A screwed wall panel closes a chamber of clean air in an air shower. This part seals the joint. Sizes are in mm, sideways / up from the panel's middle.

- It lies on a flat metal lip, 20 wide, round the inside of an opening of 690 x 1190.
- The panel presses on it with the edge of a folded rim, 1 thick and 686 x 1188 outside. Screwed home, that edge stops 4 from the lip, and the panel's sheet 14 from it. At each of its four corners the rim is open by 2.1.
- Eight standoffs, 7.1 in diameter, rise from the lip at ±250 / ±585, ±335 / -230 and ±335 / 170. They are pressed into the lip and bored through for the panel's M5 screws. Behind those at ±585 lie bays outside the chamber; behind the others lies the chamber itself.
- The squeeze must be 25 to 40 %.
- The air inside is at 400 Pa and H14 clean; nothing may leak out past the standoffs.
- The panel comes off for every filter change, and the seal must close again afterwards.
- Isopropanol, 5 to 40 °C.
- Yearly need: 480.

A gap of 4 and a squeeze of 25 to 40 % allow a thickness between 5.3 and 6.7 mm. Closed-cell foam 6 thick gives 2 / 6 = 33 %. Closed cells keep air from seeping through the foam itself, and it springs back when the panel has been off.

The frame is cut in one piece, so there are no corner joints to leak. Outside it is 688 x 1190, and its opening is 650 x 1150, so it covers the lip and leaves the chamber free. It is glued to the lip, and stays there when the panel comes off.

By itself, the panel's rim leaks at its corners. The foam stands 6 high and the panel's sheet 14 from the lip, so a slot 2.1 wide and 14 - 6 = 8 high stays open at each corner, which no gasket on the lip can close. So the panel's designer is asked to have its four corners filled with silicone, 14 - 4 = 10 high, from the sheet down to the rim's edge. There the silicone presses on the foam as the rim does. It must cure before the panel is fitted, or it would stick to the foam; then it comes off and goes back with the panel.

The standoffs pass through 7.5 holes. At the sides these end 335 + 3.75 = 338.75 from the middle, while the panel's rim presses at 342 to 343. The sealing line thus runs outside the holes, with about 3 mm of foam between, and no hole breaks it. But the standoffs then stand in the chamber's air, which can leak out past them: under the heads of the screws, and at ±585 also through the lip, by the standoffs' bores and shanks. No shape of this frame closes those ways. So the panel's designer is also asked for an M5 sealing washer under the head of each of the eight screws, of stainless steel with EPDM, which withstands isopropanol. The lip's designer is asked to cover the back ends of the four standoffs at ±585 with silicone, which closes bore and shank together. The other four need none there, as the chamber lies behind them too. Without the washers and this silicone, the need is missed.

The part in FreeCAD (millimetres):

```python
"""Panel gasket."""

import FreeCAD as App
import Part
from FreeCAD import Vector

MODULE_L = 800
SHEET = 1
STILE_W = 55
LIP = 20
LOWER_JOINT, UPPER_JOINT = 435, 1625  # the opening's lower and upper edge, above the floor
END_Y = MODULE_L / 2
OPENING_Y = END_Y - STILE_W
PANEL_Z = (UPPER_JOINT + LOWER_JOINT) / 2
PANEL_GASKET = 6
DECK_SCREW_Y, STILE_SCREW_Z = 250, (800, 1200)  # panel screws, in the middle of the lips
PANEL_SCREWS = [(s * DECK_SCREW_Y, z) for z in (LOWER_JOINT + LIP / 2, UPPER_JOINT - LIP / 2) for s in (-1, 1)]
PANEL_SCREWS += [(s * (OPENING_Y - LIP / 2), z) for s in (-1, 1) for z in STILE_SCREW_Z]
STANDOFF_D = 7.1


def holes(d, places, reach=4):
    """Holes that reach so far to both sides of their places."""
    return [Part.makeCylinder(d / 2, 2 * reach, Vector(x, y, -reach)) for x, y in places]


def slab(size, z0, z1, r):
    box = Part.makeBox(size[0], size[1], z1 - z0, Vector(-size[0] / 2, -size[1] / 2, z0))
    corners = [e for e in box.Edges if e.BoundBox.ZLength > (z1 - z0) / 2]
    return box.makeFillet(r, corners)


w, h = 2 * (OPENING_Y - SHEET), UPPER_JOINT - LOWER_JOINT
piece = slab((w, h), 0, PANEL_GASKET, 1)
piece = piece.cut(slab((2 * (OPENING_Y - LIP), h - 2 * LIP), 0, PANEL_GASKET, 3))
piece = piece.cut(holes(STANDOFF_D + 0.4, [(y, z - PANEL_Z) for y, z in PANEL_SCREWS], 2 * PANEL_GASKET))

result = piece
Part.show(result)
```
